- Turns a scrubbing roller from a belt pulley: 840 rpm, 6.5 N m, 14 N m at peak. Belt pull up to 600 N.
- Datum: inner face of the inner bearing; outward is positive, in mm.
- Bearings: two 6002 (15 bore), at 0 to 9 and 32 to 41, in a fixed housing that starts at 0.
- Pulley: 15 bore with a 5 wide keyway, from 41 to 59; it bears on the outer bearing's inner ring.
- A cover's inner face lies at 62.5.
- Roller: a 34.2 socket whose floor is at -30, with a cross slot 6.2 wide and 47 long, open outward from -23. A 40 N spring presses it on. It must slide off endways without tools.
- Water, detergent, and string that winds itself up.
- 800 a year.

Detergent reaches this shaft every day, so it is stainless 304, turned in one piece with its drive hub.

The hub is 34 mm across with a chamfered nose, so the roller finds it blind and comes to rest on its socket's floor. A 6 mm cross hole takes a 45 mm pin, which drives the roller by its slot. At peak each end of the pin pushes with 14 / (2 × 0.0198) = 354 N. The hub ends 0.5 mm short of the bearing housing, a gap that keeps string off the seal. A 20 mm shoulder locates the inner bearing.

The journal is 15 mm k5 under both bearings, and slightly smaller outside so that the pulley slides on. A 5 × 16 mm keyseat and a circlip groove hold the pulley; the end stops 1 mm inside the cover. Taking the keyed section as 12 mm round, 14 N m gives 41 MPa in shear, and the belt about 37 MPa in bending.

CAD program (build123d, mm):

```python
"""Drive shaft, along z with outward positive; the brief's datum, the inner face of the inner bearing, lies at z = 367."""

import math
from build123d import *

KEYS = {5: (3, 2.3), 6: (3.5, 2.8)}  # DIN 6885: depth in the shaft and in the hub
ROLLER_KEY = (15, 5, 16, 416.5)
DECK_HALF = 397
END_T = 6
BELT_X = 413
BELT_W = 12
PULLEY_X, CIRCLIPS = (BELT_X - 2, BELT_X + BELT_W + 1), {14: 13.4, 15: 14.3}  # the second value is the pulley's outer face, the first isn't used here; DIN 471 grooves
HUB_X = 350
BEARING_X = (367, 399)
LABYRINTH = 0.5  # the drive hub runs so close to its bearing, to keep string off the seal
ADD = Mode.ADD
CUT = Mode.SUBTRACT
UP = (0, 0, 1)
BACK = (0, 1, 0)
LEFT = (1, 0, 0)
K5 = 0.004
FIT = 0.02  # off the diameter of the pulley's seat


def sin(degrees):
    return math.sin(math.radians(degrees))


def cos(degrees):
    return math.cos(math.radians(degrees))


def seat(point, way):
    """The place of a fastener: its z axis points out of the face that it bears on."""
    return Plane(origin=point, z_dir=way).location


def sunk(seats, depth):
    return [at * Pos(0, 0, -depth) for at in seats]


def stadium(w, h):
    return rectangle(w, h, min(w, h) / 2)


def rectangle(w, h, r=0):
    return [(a * w / 2, b * h / 2, r) for a, b in ((-1, -1), (1, -1), (1, 1), (-1, 1))]


def blended(corners, radii, closed):
    """Lines and arcs through corners, each rounded to its radius."""
    stops = []
    for k, (corner, r) in enumerate(zip(corners, radii)):
        if not r:
            stops.append([corner])
            continue
        a, b = (corners[k - 1] - corner).normalized(), (corners[(k + 1) % len(corners)] - corner).normalized()
        half = a.get_angle(b) / 2
        stops.append([corner + a * r * cos(half) / sin(half), corner + (a + b).normalized() * (r / sin(half) - r), corner + b * r * cos(half) / sin(half)])
    edges = []
    for k, stop in enumerate(stops):
        if len(stop) == 3:
            edges.append(Edge.make_three_point_arc(*stop))
        following = stops[(k + 1) % len(stops)][0]
        if (closed or k + 1 < len(stops)) and (following - stop[-1]).length > 1e-6:
            edges.append(Edge.make_line(stop[-1], following))
    return edges


def outline(points):
    face = Face(Wire(blended([Vector(*p[:2]) for p in points], [p[2] if len(p) > 2 else 0 for p in points], True)))
    return face if face.normal_at().Z > 0 else -face


def pad(plane, points, depth, mode=ADD):
    extrude(plane * outline(points), abs(depth), dir=plane.z_dir * math.copysign(1, depth), mode=mode)


def peg(seats, d, z0, z1, mode=ADD):
    with Locations(*sunk(seats, -(z0 + z1) / 2)):
        Cylinder(d / 2, abs(z1 - z0), mode=mode)


def spin(profile, at=Location(), mode=ADD):
    """Revolves (radius, z) corners about the z axis of at."""
    revolve(Plane(at * Rot(90, 0, 0)) * outline(profile), at.z_axis, mode=mode)


def key_plane(key):
    """The floor of a keyseat in a shaft along z."""
    d, w, _, middle = key
    return Plane((d / 2 - KEYS[w][0], 0, middle), x_dir=UP, z_dir=LEFT)


def keyseat(key):
    pad(key_plane(key), stadium(key[2], key[1]), key[1], CUT)


END_X = DECK_HALF + END_T
DRIVE_PIN = seat((0, -22.5, HUB_X), BACK)


def circlip_end(d):
    """The corners of a pulley's shaft from its circlip groove to its end."""
    r, groove, x = d / 2 - FIT / 2, CIRCLIPS[d] / 2, PULLEY_X[1]
    return [(r, x), (groove, x), (groove, x + 1.1), (r, x + 1.1), (r, x + 2.2), (r - 0.3, x + 2.5), (0, x + 2.5)]


with BuildPart() as shaft:
    spin([(0, HUB_X - 13), (14, HUB_X - 13), (17, HUB_X - 10), (17, BEARING_X[0] - LABYRINTH), (10, BEARING_X[0] - LABYRINTH), (10, BEARING_X[0]), (7.5 + K5, BEARING_X[0]),
          (7.5 + K5, END_X + 4.5), (7.5 - FIT / 2, END_X + 5), *circlip_end(ROLLER_KEY[0])])
    peg([DRIVE_PIN], 6, -1, 46, CUT)
    keyseat(ROLLER_KEY)

result = shaft.part
```
